- Part: the closed side wall of a small driverless truck's body, on the side without a door. It also ties bulkhead, deck and rear skirt together.
- Datum: the floor, and the bulkhead's mast-side face; lengths run back from there.
- Bulkhead: 6 mm steel, its edge 440 from the truck's centre up to height 1,100, and 449 above that.
- Deck: 12 mm steel, edge also at 440, top at height 356.
- Skirt: 5 mm steel, outer face at 445, from height 28 to 356, ending at 300.
- A plastic cover stands just outside. Its opening ends at 280 back and 1,083 high with a 45 mm corner radius, and no gap may show round it.
- A bumper carrier 32 high, from height 30, is held along the lower edge.
- Indoors, occasional knocks. 300 a year.

A flat plate does all of this, so it is laser-cut from 5 mm S235 and welded along bulkhead, deck and skirt. The thickness matches the skirt and puts both outer faces at 445 mm.

It measures 300 × 1,072 mm. Its front edge covers the bulkhead's edge, and its top stops at 1,100 mm, where the bulkhead steps outward. Against the cover's opening that leaves a lap of 20 mm at the rear and 17 mm at the top, so the cover's edge always has steel behind it. The upper rear corner is rounded to 20 mm and stays hidden behind the opening's own rounded corner.

Two M4 threads, 30 and 170 mm from the front edge and 46 mm above the floor, hold the bumper carrier at mid-height. In 5 mm of steel each has seven turns, so no nuts are needed inside the body.

The part in FreeCAD (millimetres):

```python
"""Side panel. Drawn as (x, z)."""

import FreeCAD as App
import Part
from FreeCAD import Vector

SHELL_T = 5
SKIRT_Z = 28
PANEL_L, PANEL_TOP = 300, 1100
CARRIER_SCREW_Z = 46
CARRIER_SIDE_SCREWS = (-320, -170, -30)


panel = Part.makeBox(PANEL_L, PANEL_TOP - SKIRT_Z, SHELL_T, Vector(-PANEL_L, SKIRT_Z, 0))
corner = Vector(-PANEL_L, PANEL_TOP, SHELL_T / 2)
panel = panel.makeFillet(20, [e for e in panel.Edges if e.CenterOfMass.distanceToPoint(corner) < 0.01])

holes = [
    Part.makeCylinder(4 / 2, SHELL_T + 2, Vector(x, CARRIER_SCREW_Z, -1))
    for x in CARRIER_SIDE_SCREWS[1:]
]

result = panel.cut(holes)
Part.show(result)
```
